This block holds the free-running pulley at the end of a belt-driven beam. Datum: the pulley axis, level, 22.5 mm above the deck and square to the beam.

- Two bearings, 26 x 8 mm, lie 24 mm apart between their near faces, centred on the beam. Between them turns a 25 mm flanged pulley. The stack comes ready built on its shaft and goes in from the rear. The shaft's end, with a circlip on it, stands 4 mm out past the front bearing.
- A cap with a 25.9 mm spigot closes the rear, 37 mm from the centre. Its M3 screws lie 16.5 mm above and below the axis.
- A 16 mm belt runs to the beam, 12 mm above and below the axis at its backs.
- A steel plate, 70 x 42.5 x 4 mm, covers the beam's end, with its top 20.5 mm above the axis. It has a 21 x 28 mm window for the belt, centred on the axis, and from there a 5 mm wide slot up to 17.5 mm above the axis for a driver. M4 screws in 6 mm steel sleeves, 25 mm long, pass through it 17.5 mm below the axis and 13 mm either side.
- An M3 tension screw, 15 mm above the axis, must be reachable from outside.
- Belt pull: 440 N toward the beam, up to about 620 N.
- One a year.

The belt presses the block onto the steel plate, so its screws carry none of that pull. Each bearing loads its seat with 310 / (26 x 8) = 1.5 MPa, little enough for acetal, which mills easily as a single piece.

The block is 37 x 74 x 45 mm. One 26 mm bore from the rear forms both bearing seats in a single pass, which keeps them in line, and the 25 mm pulley slips through it. The bore ends on a shoulder. Beyond it a 22.5 mm relief keeps the inner ring free, and at 5 mm deep it clears the shaft's end by 1 mm.

A 21 x 28 mm mouth lets the belt out. The inner face is recessed 4 mm over the plate with 0.1 mm of play each side, so the plate locates the block sideways.

Acetal creeps under a tight screw head. The screw holes are therefore 6 mm, to take the sleeves, with 7.5 mm counterbores 8 mm deep, and the heads tighten on steel. A 5 mm hole through the length lets a straight driver reach the tension screw.

The model, in CadQuery:

```python
"""Idler housing."""

import cadquery as cq

SIDES = (1, -1)
PITCH = {2: 0.4, 2.5: 0.45, 3: 0.5, 4: 0.7, 5: 0.8, 6: 1, 8: 1.25}  # ISO 261 coarse
LEAD_IN = 0.5
TAP_RUN_OUT = 3  # pitches drilled beyond a blind thread
PORT_Y = 13
PORT_H = 5
HOUSING_L, HOUSING_W, HOUSING_H = 37, 74, 45
AXIS_H = HOUSING_H / 2
BEARING_D = 26
BEARING_W = 8
PULLEY_L = 24
SEAT = PULLEY_L / 2 + BEARING_W
RELIEF_D, RELIEF_DEPTH, BELT_MOUTH, MOUTH_R = 22.5, 5, (21, 28), 5.5
PORT_BORE, PORT_BORE_DEPTH, DRIVER_HOLE = 7.5, 8, 5
STOP_PLATE, STOP_PLATE_R, STOP_PLATE_PLAY = (70, 43, 4), 3, 0.1
SLEEVE_D = 6
CAP_CIRCLE = 33
CAP_THREAD = 8
CAP_SCREWS = [(0, s * CAP_CIRCLE / 2) for s in SIDES]
BELT_BACK = 12
TENSION_H = 3

inner = HOUSING_L / 2
width, height, thickness = STOP_PLATE
ports = [(s * PORT_Y, PORT_H - AXIS_H) for s in SIDES]

# workplanes on the faces, each looking into the housing or along +X
mouth = cq.Workplane("XZ", origin=(0, HOUSING_W / 2, 0))
outer_end = cq.Workplane("YZ", origin=(-inner, 0, 0))
inner_end = cq.Workplane("YZ", origin=(inner, 0, -AXIS_H))

belt_mouth = cq.Sketch().rect(*BELT_MOUTH).vertices().fillet(MOUTH_R)
stop_plate = (
    cq.Sketch()
    .rect(width + 2 * STOP_PLATE_PLAY, 2 * (height + LEAD_IN))
    .vertices()
    .fillet(STOP_PLATE_R + 2 * STOP_PLATE_PLAY)
)

housing = (
    cq.Workplane("XY")
    .box(HOUSING_L, HOUSING_W, HOUSING_H)
    .edges("|Z and <X")
    .fillet(1)
)

# bearing bore with its lead-in, and the relief behind it
housing = (
    housing.copyWorkplane(mouth)
    .circle(BEARING_D / 2)
    .cutBlind(HOUSING_W / 2 + SEAT)
    .faces(">Y")
    .edges("%CIRCLE")
    .chamfer(LEAD_IN)
    .copyWorkplane(mouth)
    .circle(RELIEF_D / 2)
    .cutBlind(HOUSING_W / 2 + SEAT + RELIEF_DEPTH)
)

housing = (
    housing.copyWorkplane(cq.Workplane("YZ"))
    .placeSketch(belt_mouth)
    .cutBlind(inner)
    .copyWorkplane(inner_end)  # pilot on the stop plate
    .placeSketch(stop_plate)
    .cutBlind(-thickness)
)

# blind threads for the cap screws
housing = (
    housing.copyWorkplane(mouth)
    .pushPoints(CAP_SCREWS)
    .circle(3 / 2)
    .cutBlind(CAP_THREAD)
    .copyWorkplane(mouth)
    .pushPoints(CAP_SCREWS)
    .circle((3 - PITCH[3]) / 2)
    .cutBlind(CAP_THREAD + TAP_RUN_OUT * PITCH[3])
)

housing = (
    housing.copyWorkplane(outer_end)
    .pushPoints(ports)
    .circle(SLEEVE_D / 2)
    .cutBlind(HOUSING_L)
    .copyWorkplane(outer_end)
    .pushPoints(ports)
    .circle(PORT_BORE / 2)
    .cutBlind(PORT_BORE_DEPTH)
    .copyWorkplane(outer_end)
    .center(0, BELT_BACK + TENSION_H)
    .circle(DRIVER_HOLE / 2)
    .cutBlind(HOUSING_L)  # a straight driver reaches the tension screw here
)

result = housing
```
